An encoder counts the turns of a small motor by a ring magnet on the tail of its shaft. This part carries the magnet. Datum: the circuit board's rear face on the shaft's axis, going rearward, in mm.

- Shaft: hardened steel, 2.02 across, ending 7.8 behind datum in a 0.2 chamfer. It turns at up to 9,940 rpm either way and the part must not slip or creep.
- Magnet: bonded ferrite, 10 bore, 18 outside, 3.5 long, glued on. It must lie from 3.8 to 7.3 behind datum, level with the sensors. It is brittle, so it can't be pressed.
- Sensor holder: its wall stands 9.45 from the axis, only 0.45 outside the magnet's rim. The magnet has to run true.

The space is dusty and dry. The part is fitted from the rear, with the shaft's other end supported. Allow for 50,000 a year.

With 0.45 mm between magnet and holder, running true matters most. I turn the hub from free-cutting brass and finish its bore and magnet seat in one holding, so that they share an axis. Brass is also non-magnetic and leaves the ring's field alone.

The bore is 2.00 mm, a 0.02 mm press on the shaft over a length of 3.8 mm, 1.9 times the shaft's diameter. That grips without glue and keeps the ring square. The shaft enters at the flange, so the bore has its 0.2 mm chamfer at that end. The shaft's own chamfer would start the press without it, as its tip is only 2.02 - 2 x 0.2 = 1.62 mm across, but a sharp edge on the bore could shed a sliver of brass.

The seat is 9.94 mm across, which leaves 0.03 mm all round for glue in the magnet's bore, and it is as long as the magnet, 3.5 mm. A flange 11.5 mm across and 0.5 mm thick at the board's end stops the magnet at the right height, so its place depends only on how far the hub is pressed on. The seat's free end has a 0.3 mm chamfer to lead the magnet on.

The part in FreeCAD (millimetres):

```python
"""Hub of the encoder's ring magnet. z = 0 is the flange's face under the magnet, 3.8 behind the datum; +z runs rearward."""

import FreeCAD as App
import Part
from FreeCAD import Vector

LEAD_IN = 0.3
SMALL_LEAD_IN = 0.2
ROTOR_SEAT_D = 2
GLUE_LINE = 0.03
DISC_W = 3.5
DISC_HUB_D = 10


def half_section(points):
    """The section of a round piece, as (radius, z)."""
    corners = [Vector(r, 0, z) for r, z in points]
    return Part.Face(Part.makePolygon(corners + corners[:1]))


HUB_FLANGE_D, HUB_FLANGE_T = DISC_HUB_D + 1.5, 0.5

bore, r = ROTOR_SEAT_D / 2, DISC_HUB_D / 2 - GLUE_LINE
# the bore's chamfer is at the flange's end, where the shaft enters
hub = half_section([(bore + SMALL_LEAD_IN, -HUB_FLANGE_T), (HUB_FLANGE_D / 2, -HUB_FLANGE_T), (HUB_FLANGE_D / 2, 0), (r, 0), (r, DISC_W - LEAD_IN), (r - LEAD_IN, DISC_W),
                    (bore, DISC_W), (bore, SMALL_LEAD_IN - HUB_FLANGE_T)]).revolve(Vector(0, 0, 0), Vector(0, 0, 1), 360)

result = hub
Part.show(result)
```
